- The visible top of a kettle's lid. 100,000 a year.
- Datum: the flat ring round the body's fill opening, from 85.5 to 88.6 mm across, on which this part rests. Outside it the body falls away.
- Underneath it carries a thin skirt that plugs the opening: 0.4 mm sheet, with a flange that reaches 86.6 mm across and slopes at about 32° there. The joint must be permanent and leave no raw edge.
- On top, in the middle, stands a collar 16 mm across with a knob, 33 mm high together. An M4 screw comes from below, with a 12 mm washer.
- The handle passes 86 mm above the datum. The lid must lift 17 mm before it slides out sideways.
- Loads: a 45 N pull at the knob, and steam at 3 kPa from below.
- Condensate must run off, not collect. Food contact, in plain view.

Steam below and a polished face above point to stainless 304. It is pressed from 0.4 mm sheet.

The part is a shallow dome of 81 mm radius, so condensate runs outward to the skirt and back into the kettle. It rises 13 mm. With the 33 mm knob it leaves 40 mm under the handle, enough for the 17 mm lift.

Its edge is rolled under and hemmed 1.8 mm over the skirt's flange. That holds the skirt without a weld mark on the polished face, encloses the flange's raw edge and turns the dome's own underneath. The rolled edge is 88 mm across and rests on the body's flat ring.

The middle is flat for 17 mm, so the 16 mm collar and the washer sit square, with a 4.5 mm hole for the screw. A pull of 45 N shears the sheet round the washer's edge with 45 / (π × 12 × 0.4) = 3 MPa. It bends the sheet much harder. The bending dies out about 7 mm outside the washer: 2.5 mm of flat and √(81 × 0.4) / 1.285 = 4.4 mm of dome. The moment at the washer's edge is then about 45 / (π × 12) × 7 / 2 = 4.2 N mm per mm, and the stress 6 × 4.2 / 0.4² = 160 MPa, under the 210 MPa or so at which annealed 304 yields.

CAD program (CadQuery, mm):

```python
"""Lid dome."""

from math import asin, cos, degrees, radians, sin, tan
import cadquery as cq

SCREW_HOLE = 4.5
THIN_T, HEM = 0.4, 1.8  # thickness of the sheet, and the lap of the hem
LID_R, DOME_R = 44, 81
DOME_FLAT_R, DOME_BEND = 8.5, 2  # the collar's seat

HEM_AT = LID_R - 1.5 * THIN_T
DOME_FROM, DOME_TO = degrees(asin(DOME_FLAT_R / (DOME_R - DOME_BEND))), degrees(asin(HEM_AT / (DOME_R - THIN_T / 2)))
DOME_CENTRE = 1.5 * THIN_T - HEM_AT / tan(radians(DOME_TO))
DOME_H = DOME_CENTRE + DOME_FLAT_R / tan(radians(DOME_FROM)) + DOME_BEND
HEM_END = DOME_TO - degrees(HEM / DOME_R)


def polar(centre, radius, angle):
    """The point at an angle from the upright, clockwise."""
    return centre[0] + radius * sin(radians(angle)), centre[1] + radius * cos(radians(angle))


def arc(centre, radius, start, end):
    """The middle and the end of an arc."""
    return polar(centre, radius, (start + end) / 2), polar(centre, radius, end)


bend = (DOME_FLAT_R, DOME_H - DOME_BEND)
dome = (0, DOME_CENTRE)
hem = (HEM_AT, 1.5 * THIN_T)
thickness = THIN_T
hole = SCREW_HOLE

result = (
    cq.Workplane("XZ")
    # outside of the sheet, from the screw hole round the hem
    .moveTo(hole / 2, DOME_H + thickness)
    .lineTo(DOME_FLAT_R, DOME_H + thickness)
    .threePointArc(*arc(bend, DOME_BEND + thickness, 0, DOME_FROM))
    .threePointArc(*arc(dome, DOME_R + thickness, DOME_FROM, DOME_TO))
    .threePointArc(*arc(hem, THIN_T / 2 + thickness, DOME_TO, DOME_TO + 180))
    .threePointArc(*arc(dome, DOME_R - THIN_T - thickness, DOME_TO, HEM_END))
    # inside of the sheet, back to the screw hole
    .lineTo(*polar(dome, DOME_R - THIN_T, HEM_END))
    .threePointArc(*arc(dome, DOME_R - THIN_T, HEM_END, DOME_TO))
    .threePointArc(*arc(hem, THIN_T / 2, DOME_TO + 180, DOME_TO))
    .threePointArc(*arc(dome, DOME_R, DOME_TO, DOME_FROM))
    .threePointArc(*arc(bend, DOME_BEND, DOME_FROM, 0))
    .lineTo(hole / 2, DOME_H)
    .close()
    .revolve(360, (0, 0, 0), (0, 1, 0))
)
```
